What the user touches to switch an amplifier stage is this handle, on a lever that swings 50° either side of upright. It stands on a flat about 6 mm square, 17.2 mm from the lever's pivot, from which a steel M4 stud projects 6 mm. A nickel-plated plate lies below, its face 8 mm above the pivot, with a slot 7 mm wide for the lever; the handle mustn't touch it. The next handle is 45 mm away. Throwing the key takes up to about 0.24 N·m, and the finger should need no more than 6 N. Someone leaning on its end may apply 60 N. It should look and feel like part of good furniture. Make 4,000 a year.

Finger force sets the length. At 0.24 N·m, 6 N needs an arm of 40 mm; a 31 mm handle puts its end 48 mm from the pivot, where 5 N is enough.

It is turned from free-cutting brass C360, with the domed end made in a second set-up, and nickel-plated to match the plate.

The grip swells to 10 mm and ends in a full 5 mm radius, which is kind to the finger and leaves 35 mm to the next handle. The foot is a 6 mm neck, 7 mm long, that continues the lever's width. It stays inside the slot's width when tipped, whereas a 10 mm foot would pass only 0.3 mm above the plate.

The M4 thread is 7.5 mm deep, so the stud doesn't bottom. It leaves 1 mm of wall in the neck: 60 N × 31 mm / 17 mm³ = 110 MPa, which the brass bears.

The model, in FreeCAD:

```python
"""Handle."""

import math

import FreeCAD as App
import Part
from FreeCAD import Vector

PITCH = {2: 0.4, 2.5: 0.45, 3: 0.5, 4: 0.7}
HANDLE_D, HANDLE_L, NECK_D, NECK_L, HANDLE_THREAD = 10, 31, 6, 7, 6  # a steel M4 stud, locked in the handle, screws into the lever
SWELL_D, SWELL_L, SWELL_R = 9.4, 4.5, 7.5


def outward_arc(start, end, radius):
    """Arc in the XZ plane, bulging away from the axis."""
    chord = end - start
    sagitta = radius - math.sqrt(radius**2 - (chord.Length / 2) ** 2)
    outward = Vector(chord.z, 0, -chord.x).normalize()
    return Part.Arc(start, (start + end) * 0.5 + outward * sagitta, end).toShape()


r, neck = HANDLE_D / 2, NECK_D / 2
bottom = Vector(0, 0, 0)
neck_bottom = Vector(neck, 0, 0)
neck_top = Vector(neck, 0, NECK_L)
swell = Vector(SWELL_D / 2, 0, NECK_L + SWELL_L)
shoulder = Vector(r, 0, HANDLE_L - r)
top = Vector(0, 0, HANDLE_L)

profile = Part.Wire([
    Part.LineSegment(bottom, neck_bottom).toShape(),
    Part.LineSegment(neck_bottom, neck_top).toShape(),
    outward_arc(neck_top, swell, SWELL_R),
    Part.LineSegment(swell, shoulder).toShape(),
    outward_arc(shoulder, top, r),
    Part.LineSegment(top, bottom).toShape(),
])
handle = Part.Face(profile).revolve(Vector(0, 0, 0), Vector(0, 0, 1), 360)
handle = handle.cut(Part.makeCylinder(4 / 2, HANDLE_THREAD + 1.5))
handle = handle.cut(Part.makeCylinder((4 - PITCH[4]) / 2, HANDLE_THREAD + 3.5))

result = handle
Part.show(result)
```
